This gear wheel has to reach down round a plastic tower, 6.6 mm in diameter, because its drive lies below the tower's top. Take that top as zero. The driving pinion has 13 teeth of module 0.3, 20°, shift +0.35, stands 9 mm away, and has teeth from -3.9 to -1.6. The ratio is 47:13. A flat wheel turns below -3.9, another above +3.0, and a neighbouring pinion of 7.4 mm diameter also stands at 9 mm, from -1.5 up.

The output goes to a hardened pinion of 10 teeth, module 0.4, shift +0.35, that runs on a pin in the tower. Its lower end is at +0.1; up to +2.45 its teeth are turned down to 4.36 mm to be held by this wheel. At stall it passes 0.23 N m, in grease. The servo maker needs 30,000 a year.

The drive below and the pinion above call for a hat: teeth on the brim, the pinion held in the crown. The hat is 9 mm outside and 7.2 mm inside, which clears the tower by 0.3 mm and the neighbouring pinion by 0.8 mm. It is 6 mm high, and the brim's 47 teeth are 1.6 mm wide.

At stall the teeth see 0.23 N m / 7.05 mm = 33 N, about 230 MPa with a form factor of 0.3, as the negative shift and the thinning narrow the teeth. They also wear against a hardened pinion, so the wheel is 16MnCr5 with its teeth case-hardened.

It is turned from both ends, broached and hobbed. The crown is 2.2 mm thick, with a socket that follows the pinion's teeth, 0.04 mm tight on the tips. The socket stays soft so that it can yield in pressing. The pinion stands 0.15 mm below the crown, and so only the pinion touches the tower. A countersink on top leads it in.

CAD program (CadQuery, mm):

```python
"""Wheel 2. Hat-shaped, to stand over the tower. z = 0 is the brim's lower face, 3.55 below the tower's top."""

import math
import cadquery as cq

LEAD_IN = 0.3
SHIFT, PRESSURE_ANGLE, THINNING, FAST_THINNING = 0.35, 20, 0.01, 0.03
WHEEL_2 = (0.3, 47, -SHIFT, FAST_THINNING)
PINION_2 = (0.4, 10, SHIFT, THINNING)
WHEEL_2_W = 1.6
SOCKET_ANGLE = 120
HAT_D, HAT_BORE, HAT_H, HAT_ROOF = 9, 7.2, 6, 2.2  # wheel 2 stands over the tower
PRESS = 0.04
LIGHT_PRESS = 0.02
BREAK = 0.15


def polar(r, angle):
    return r * math.cos(angle), r * math.sin(angle)


def pitch_radius(gear):
    return gear[0] * gear[1] / 2


def tip_radius(gear):
    return pitch_radius(gear) + gear[0] * (1 + gear[2])


def root_radius(gear):
    return tip_radius(gear) - 2.25 * gear[0]


def half_tooth(gear, r):
    """Half the angle that an involute tooth takes at radius r."""
    module, count, shift, thinning = gear
    angle = math.radians(PRESSURE_ANGLE)
    at = math.acos(min(pitch_radius(gear) * math.cos(angle) / r, 1))
    return (math.pi / 2 + 2 * shift * math.tan(angle) - thinning / module) / count + math.tan(angle) - angle - math.tan(at) + at


def teeth(gear, less=0):
    """The outline of a spur gear, with a tooth on +x; each tooth thinner by less."""
    root, tip, step = root_radius(gear), tip_radius(gear), 2 * math.pi / gear[1]
    start = max(root, pitch_radius(gear) * math.cos(math.radians(PRESSURE_ANGLE)))
    middle = (start + tip) / 2

    def flank(k, side, r):
        return polar(r, k * step + side * (half_tooth(gear, r) - less / 2 / r))

    outline = cq.Workplane("XY").moveTo(*flank(0, -1, root))
    for k in range(gear[1]):
        if start > root:
            outline = outline.lineTo(*flank(k, -1, start))
        outline = (
            outline.threePointArc(flank(k, -1, middle), flank(k, -1, tip))
            .threePointArc(polar(tip, k * step), flank(k, 1, tip))
            .threePointArc(flank(k, 1, middle), flank(k, 1, start))
        )
        if start > root:
            outline = outline.lineTo(*flank(k, 1, root))
        outline = outline.threePointArc(polar(root, (k + 0.5) * step), flank(k + 1, -1, root))
    return outline.close()


def stub_radius(pinion):
    """A pinion's teeth are turned down this far where they key into its wheel."""
    return round(tip_radius(pinion) - 0.9 * pinion[0], 2)


def socket_bore(pinion):
    """The socket's diameter over the tips of its teeth."""
    return round(2 * root_radius(pinion) + 0.25 * pinion[0], 1)


def socket(pinion, height):
    """The broached hole that takes a pinion's stub, tight on tips and flanks."""
    stub = cq.Workplane("XY").circle(stub_radius(pinion) - PRESS / 2).extrude(height)
    return teeth(pinion, LIGHT_PRESS).extrude(height).intersect(stub)


def socket_mouth(pinion):
    """The diameter of the countersink that leads the stub in."""
    return round(2 * stub_radius(pinion) + LEAD_IN, 1)


wheel = (
    cq.Workplane("XY")
    .circle(HAT_D / 2)
    .extrude(HAT_H)
    .faces(">Z")
    .chamfer(2 * BREAK)
    .union(teeth(WHEEL_2).extrude(WHEEL_2_W))
    .cut(cq.Workplane("XY").circle(HAT_BORE / 2).extrude(HAT_H - HAT_ROOF))
    .faces(">Z")
    .workplane(origin=(0, 0, HAT_H))
    .cskHole(socket_bore(PINION_2), socket_mouth(PINION_2), SOCKET_ANGLE)
    .cut(socket(PINION_2, HAT_H))
)

result = wheel
```
